Fingertips close a micrometer through this knob, which turns a ratchet ring and covers the mechanism behind it. Measured from the rear face of the thimble, the steel ring reaches from -0.5 to 5 mm and is 8.2 mm across with two flats 7.5 mm apart. Behind it, and turning separately when the ratchet slips, come a 6.8 mm pawl ring up to 8.3 mm, a spring, a 6 mm washer, and a screw head that ends at 13.8 mm. Slipping takes about 7 N mm and happens only in closing; in opening the teeth catch, and the knob drives the spindle with all that the fingers give. Hands are oily, and the yearly need is 30,000.

The knob must drive one ring and stay clear of everything else. Its mouth is a socket 8.4 mm across with flats 7.7 mm apart, 4.7 mm deep. That leaves 0.1 mm all round for adhesive at the mouth, and half that at the bottom; the flats carry the torque.

Beyond the socket the bore narrows from 7.4 to 7.2 mm and passes the pawl ring with nearly 0.3 mm each side. The knob starts 0.3 mm behind the thimble and is 15 mm long, so its 1.2 mm end wall also clears the screw head by 0.3 mm.

At a radius of about 5 mm the click needs only about 1.4 N at the fingertips. Opening a stiff spindle loads the knob more: two fingertips that each push with 20 N give 200 N mm. Over the socket's 120 mm² of bonded wall, at a radius of about 4 mm, that is a shear of 0.4 MPa, so ABS is strong enough. Twelve flutes, 0.3 mm deep, give oily fingers a hold. They run along the draw, and the outside tapers from 10.9 to 9.9 mm, so the knob leaves a plain injection mould without slides.

The model, in CadQuery:

```python
"""Ratchet knob. z = 0 is its mouth, 0.3 mm behind the thimble's rear face, and z runs away from the thimble.
KNOB_X and RATCHET_X are counted along the spindle from the anvil's face."""

import cadquery as cq

KNOB_X, KNOB_L, KNOB_D, KNOB_FLUTES = 160.3, 15, (10.9, 9.9, 8.4), 12
RATCHET_X = 159.5
RATCHET_D = 8.2
RATCHET_FLATS = 7.5
RATCHET_L = 5.5
KNOB_BOND = 0.2
KNOB_END = 1.2
PAWL_D = 6.8


def turned(outside, inside):
    points = [(d / 2, z) for d, z in outside + inside[::-1]]
    return cq.Workplane("XZ").polyline(points).close().revolve(360, (0, 0, 0), (0, 1, 0))


def flute(start, end, depth):
    """A groove along a cone, from (radius, z, width) to the same."""
    wires = [
        cq.Wire.makePolygon(
            [
                cq.Vector(r - depth, -w / 2, z),
                cq.Vector(r + 1, -w / 2 - 0.5, z),
                cq.Vector(r + 1, w / 2 + 0.5, z),
                cq.Vector(r - depth, w / 2, z),
            ],
            close=True,
        )
        for r, z, w in (start, end)
    ]
    return cq.Workplane(obj=cq.Solid.makeLoft(wires, True))


big, small, end = KNOB_D
seat = RATCHET_X + RATCHET_L - KNOB_X
knob = turned(
    [(big, 0), (small, KNOB_L - 1.6), (end + 0.6, KNOB_L - 1.1), (end + 0.4, KNOB_L - 0.2), (end, KNOB_L)],
    [(RATCHET_FLATS, 0), (RATCHET_FLATS - 0.1, seat), (PAWL_D + 0.4, KNOB_L - KNOB_END), (0, KNOB_L - KNOB_END),
     (0, KNOB_L - 0.3), (2, KNOB_L - 0.3), (2.4, KNOB_L)],
)

# bonded to the ratchet ring, whose flats carry the torque
socket = (
    cq.Workplane("XY")
    .circle((RATCHET_D + KNOB_BOND) / 2)
    .extrude(seat, taper=0.6)
    .intersect(cq.Workplane("XY").rect(RATCHET_FLATS + KNOB_BOND, big).extrude(seat, taper=0.6))
)
knob = knob.cut(socket)

groove = flute((big / 2, 1, 0.9), (small / 2, KNOB_L - 1, 1.15), 0.3)
for i in range(KNOB_FLUTES):
    knob = knob.cut(groove.rotate((0, 0, 0), (0, 0, 1), i * 360 / KNOB_FLUTES))

result = knob
```
